One plate carries a patrol robot's upper body and must come off with it when the body is hoisted for a battery change; ten are made a year. From the middle of the wheelbase, front negative, it rests on the chassis flange with M6 bolts from below at x = ±285, y = ±85 and ±380, and holds four 30 mm posts with M8 ends at x = ±131, y = −85 and 175, each pressing with up to 1,200 N or pulling with 500 N, and a mast foot with M8 threads on a 150 mm square about (0, 58), below which hang gears 121 mm across with a pinion 68 mm behind. On its top stands a cover 730 mm wide, from y = −482 to 468, with corners cut by 127 mm in front and 122 mm behind and a 178 mm wide camera recess in front; M5 screws from below hold it at x = ±338, y = −200, −85, 0 and 200, and its rear hatch at x = ±100, y = 412. At x = ±285, y = ±30 and ±190, the nuts of the side skirts, 11 mm across, stand 4 mm above the chassis flange. Cables and cooling air must pass.

Everything on the body meets here, so one flat plate fixes all positions in a single laser program. I choose 4.76 mm 5052: about 0.57 m² of metal weighs 7 kg, where steel would weigh 21 kg, and the body has to be hoisted.

- **Outline:** 3 mm inside the cover's, so no edge shows, with a notch for the camera recess.
- **Chassis bolts:** clinched M6 nuts on top, so the bolts are undone from below. Four more take feet on which the lifted body is set down.
- **Posts:** a 9 mm hole for each M8 bolt, and a reamed 8 mm hole beside it for a pin in the post's slot. One bolt alone would let the post turn.
- **Mast:** a 128 × 158 mm rounded opening lets the mast go in with its gears already fitted.
- **Air and cables:** fourteen 24 × 170 mm slots and three 40 mm holes.

Powder coating follows, with the nuts' threads and the reamed holes plugged: a coat of 0.06 to 0.1 mm would take 0.12 to 0.2 mm off each hole, and its pin would no longer go in.

The part in CadQuery (millimetres):

```python
"""Deck plate. z = 0 is the floor; the plate lies on the flange of the chassis tub at z = 510."""

import cadquery as cq

SIDES = (1, -1)


def both(*points):
    """Points of the left side, then their mirror images."""
    return [(s * p[0], *p[1:]) for s in SIDES for p in points]


def whole(*half):
    """A symmetric outline from its left half."""
    return [*half, *((-p[0], *p[1:]) for p in reversed(half))]


def corners(width, depth, at=(0, 0)):
    return [(at[0] + a * width / 2, at[1] + b * depth / 2) for a in SIDES for b in SIDES]


PLATE = 4.76
CLEAR = {2.5: 2.9, 3: 3.4, 4: 4.5, 5: 5.5, 6: 6.6, 8: 9, 12: 13}
CLINCH = {3: (4.2, 6.3, 1.5), 4: (5.4, 7.9, 2), 5: (6.4, 8.7, 2), 6: (8.7, 11, 4)}  # self-clinching nuts: hole, body, height
TUB_TOP = 510
PLATE_BOLTS = both(*[(285, y) for y in (-380, -85, 85, 380)])
SKIRT_BOLTS = [(285, y) for y in (-190, -30, 30, 190)]
RISERS = [(195, 190), (195, -195), (-195, -195)]  # cable ways through the deck plate
PLATE_FEET = both((205, -330), (205, 410))
DECK_X = 365
DECK_FRONT = -482
DECK_REAR = 468
FRONT_CUT, REAR_CUT = 127, 122  # the cut corners
DECK_SCREWS = [(338, -200), (338, -85), (338, 0), (338, 200)]
HATCH_SCREWS = both((100, 412))
POST_X = 131
POST_FRONT = -85
POST_REAR = 175
POSTS = both((POST_X, POST_FRONT), (POST_X, POST_REAR))
POST_PINS = both((POST_X, POST_FRONT + 13.5), (POST_X, POST_REAR - 13.5))  # each stands in a slot of its post, and squares it
MAST_Y = 58
FOOT_BOLTS = corners(150, 150, at=(0, MAST_Y))

x, front, rear = DECK_X - 3, DECK_FRONT + 3, DECK_REAR - 3

plate = (
    cq.Workplane("XY", origin=(0, 0, TUB_TOP))
    .polyline(
        whole(
            (80, -446),
            (92, front),
            (x - FRONT_CUT + 2, front),
            (x, front + FRONT_CUT - 2),
            (x, rear - REAR_CUT + 2),
            (x - REAR_CUT + 2, rear),
        )
    )
    .close()
    .extrude(PLATE)
    .edges("|Z")
    .fillet(4)
)

plate = (
    plate.faces(">Z")
    .workplane(origin=(0, 0, TUB_TOP + PLATE))
    .pushPoints(PLATE_BOLTS + PLATE_FEET)
    .hole(CLINCH[6][0])
    .pushPoints(both(*DECK_SCREWS) + HATCH_SCREWS)
    .hole(6)
    .pushPoints(both(*SKIRT_BOLTS))
    .hole(14)  # clears the skirts' nuts
    .pushPoints(POSTS)
    .hole(CLEAR[8])
    .pushPoints(POST_PINS)
    .hole(8)
    .pushPoints(FOOT_BOLTS)
    .hole(CLEAR[8])
    .pushPoints([(0, MAST_Y + 15)])
    .slot2D(158, 128, 90)
    .cutThruAll()  # round the mast's gears
    .pushPoints(RISERS)
    .hole(40)
    .pushPoints([(x, y) for x in range(-120, 121, 40) for y in (-290, 320)])
    .slot2D(170, 24, 90)
    .cutThruAll()  # air from the tub
)

result = plate
```
